Inside each wheel drive of a small rover, something has to centre the gear motor in its housing and keep the axle's inner bearing in place; we need 320 a year. Measured from the motor's face along the shaft, the motor has a boss 12 mm across and 6 high, the housing's bore is 19 mm with a recess 21.5 across and 1.3 deep at its mouth, and the bearing (10 x 19 x 5) starts at 6.5 mm. Only the bearing's outer ring, outside 16.5 mm, may be touched, and a knock on the wheel can push with 200 N along the axle.

The part is a ring between two round faces, so it is turned from aluminium tube. The bore is 12.03 mm for the motor's 12 mm boss, and the outside is 18.97 for the 19 mm housing; those two fits centre the motor.

Its length of 6.5 mm sets where the bearing stops, so that is held closely, to 0.03. The two diameters need close limits as well, because a general tolerance of ±0.2 mm would swallow their 0.03 mm of play and the spacer might not go in: the bore is 12.03 to 12.05 mm, the outside 18.95 to 18.97. The far end is relieved 1 mm deep inside 16.5 mm, which keeps it off the turning inner ring and the shield. The remaining ring has about 69 mm², so 200 N presses with 3 MPa.

A flange 21 mm across and 1 thick lies in the housing's 1.3 mm recess. Once the motor is screwed on, the spacer can move only 0.3 mm.

The part in CadQuery (millimetres):

```python
"""Axle spacer. Centres the motor on its boss, and backs the inner bearing's outer ring."""

import cadquery as cq

MOTOR_BOSS = 12
AXLE_BORE = 19
SLEEVE_Z = 6.5
SPACER_FLANGE = (21, 1)
PILOT_PLAY = 0.03


def tube(bore, outside, length):
    return cq.Workplane("XY").circle(outside / 2).circle(bore / 2).extrude(length)


AXLE_SPACER = (MOTOR_BOSS + PILOT_PLAY, AXLE_BORE - PILOT_PLAY, SLEEVE_Z)
SPACER_RELIEF = (16.5, 1)  # keeps it off the bearing's inner ring and shield

relief = (
    cq.Workplane("XY", origin=(0, 0, SLEEVE_Z))
    .circle(SPACER_RELIEF[0] / 2)
    .extrude(-SPACER_RELIEF[1])
)

spacer = (
    tube(*AXLE_SPACER)
    .union(tube(AXLE_SPACER[0], *SPACER_FLANGE))
    .cut(relief)
)

result = spacer
```
